- Joins a gripper to an industrial robot's wrist. It is bolted to the robot first; the gripper is then lowered onto it.
- Datum: the wrist's axis.
- Robot side: six M10 on a 125 mm circle, at 30° and every 60° from there; a 10 mm dowel on the same circle at 0°. A separate ring, 80 mm outside, sits 8 mm deep in this part and enters the robot's recess.
- Gripper side: a 15 mm floor with a 50 mm bore 6 mm deep, an 8 mm dowel at (89, 0), and four M10 screws at (±89, ±50) that reach 20 mm into this part.
- Valve units hang from the same floor on both sides, 48 mm deep, from x = ±106 outward. They must clear the robot's face by 5 mm. In y there is room to ±120.
- Load: 4.9 kN, taken 350 mm above the robot's face.
- 12 a year.

The valve units set the height: 48 mm plus clearance makes 55 mm, which leaves 7 mm. In plan it is 204 × 180 mm, 4 mm short of the valves on each side. A dozen a year are milled from 6061-T6 plate.

The robot screws sit 40 mm deep in counterbores, with 15 mm of metal under their heads, so the top stays flat for the gripper. A 5 mm high spigot centres the gripper's 50 mm bore, and one dowel fixes its angle.

The load's moment is 4.9 × 0.35 = 1.7 kN m. Across the 100 mm between the upper screw rows that is 8.5 kN a screw, against a preload of about 27 kN for an M10 of class 8.8. On the robot's circle it is 4 × 1,700 / (6 × 0.125) = 9.1 kN.

A 72 mm hollow, 45 mm deep, takes weight out of the middle. It leaves a 10 mm web under the spigot and a ledge for the ring.

The part in build123d (millimetres):

```python
"""Robot adapter. Goes on the robot's flange first."""

from build123d import *

Z = Vector(0, 0, 1)
THREAD_PITCH = {4: 0.7, 5: 0.8, 6: 1, 8: 1.25, 10: 1.5, 12: 1.5, 16: 1.5}
CLEAR = {4: 4.5, 5: 5.5, 6: 6.6, 8: 9, 10: 11, 12: 12.5}
COUNTERBORE = {4: 8, 5: 10, 6: 11, 8: 15, 10: 18, 12: 23}
LEAD_IN = 0.5
ADAPTER, ADAPTER_SCREWS = (204, 180, 55), [(a * 89, b * 50) for a in (-1, 1) for b in (-1, 1)]
ROBOT_PCD, ROBOT_PILOT, ADAPTER_SPIGOT = 125, 80, 50  # robot flange ISO 9409-1-125-6-M10 with its 80 H7 recess
ROBOT_SCREWS, ROBOT_SCREW_SUNK = [Vector(ROBOT_PCD / 2, 0, 0).rotate(Axis.Z, 30 + 60 * k) for k in range(6)], ADAPTER[2] - 15
PILOT_SEAT = 8
ADAPTER_DOWEL, ADAPTER_HOLLOW = (89, 0), (72, 45)
PLANES = {"X": Plane.YZ, "Y": Plane.XZ, "Z": Plane.XY}
FROM_BASE = (Align.CENTER, Align.CENTER, Align.MIN)
CUT = Mode.SUBTRACT


def outline(plane, corners):
    with BuildSketch(plane) as sketch:
        Polygon(*[c[:2] for c in corners], align=None)
        for a, b, radius in (c for c in corners if len(c) == 3 and c[2]):
            fillet(sketch.vertices().sort_by_distance((a, b, 0))[0], radius)
    return sketch.sketch


def prism(axis, corners, start, end, mode=Mode.ADD):
    plane = PLANES[axis].offset(-end if axis == "Y" else start)
    extrude(outline(plane, corners), amount=end - start, dir=plane.z_dir, mode=mode)


def box(a0, a1, b0, b1, radius=0):
    return [(a0, b0, radius), (a1, b0, radius), (a1, b1, radius), (a0, b1, radius)]


def centred(length, width, radius=0):
    return box(-length / 2, length / 2, -width / 2, width / 2, radius)


def turned(corners, mode=Mode.ADD):
    """A half section of (radius, z) corners, turned about Z."""
    revolve(outline(Plane.XZ, corners), Axis.Z, mode=mode)


def drilled(mouths, way, d, depth):
    with Locations(*[Plane(m, z_dir=way) for m in mouths]):
        Cylinder(d / 2, depth, align=FROM_BASE, mode=CUT)


def tapped(mouths, way, size, depth, blind=True):
    drilled(mouths, way, size, depth)
    if blind:
        drilled(mouths, way, round(size - THREAD_PITCH[size] + 0.01, 1), depth + 2.5 * THREAD_PITCH[size])


def reamed(mouths, way, d, depth):
    """A reamed hole with a lead-in chamfer."""
    drilled(mouths, way, d, depth)
    with Locations(*[Plane(m, z_dir=way) for m in mouths]):
        Cone(d / 2 + LEAD_IN, d / 2, LEAD_IN, align=FROM_BASE, mode=CUT)


def counterbored(mouths, way, size, depth, sunk):
    drilled(mouths, way, CLEAR[size], depth)
    drilled(mouths, way, COUNTERBORE[size], sunk)


length, width, thick = ADAPTER
with BuildPart() as adapter:
    prism("Z", centred(length, width, 20), -thick, 0)
    spigot = ADAPTER_SPIGOT / 2 - 0.02
    turned([(0, 0), (spigot, 0), (spigot, 4), (spigot - 1, 5), (0, 5)])
    reamed([(0, 0, -thick)], Z, ROBOT_PILOT, PILOT_SEAT)
    drilled([(0, 0, -thick)], Z, *ADAPTER_HOLLOW)
    counterbored(ROBOT_SCREWS, -Z, 10, thick, ROBOT_SCREW_SUNK)
    reamed([(ROBOT_PCD / 2, 0, -thick)], Z, 10, 12)
    tapped([(x, y, 0) for x, y in ADAPTER_SCREWS], -Z, 10, 23)
    reamed([(*ADAPTER_DOWEL, 0)], -Z, 8, 13)

result = adapter.part
```
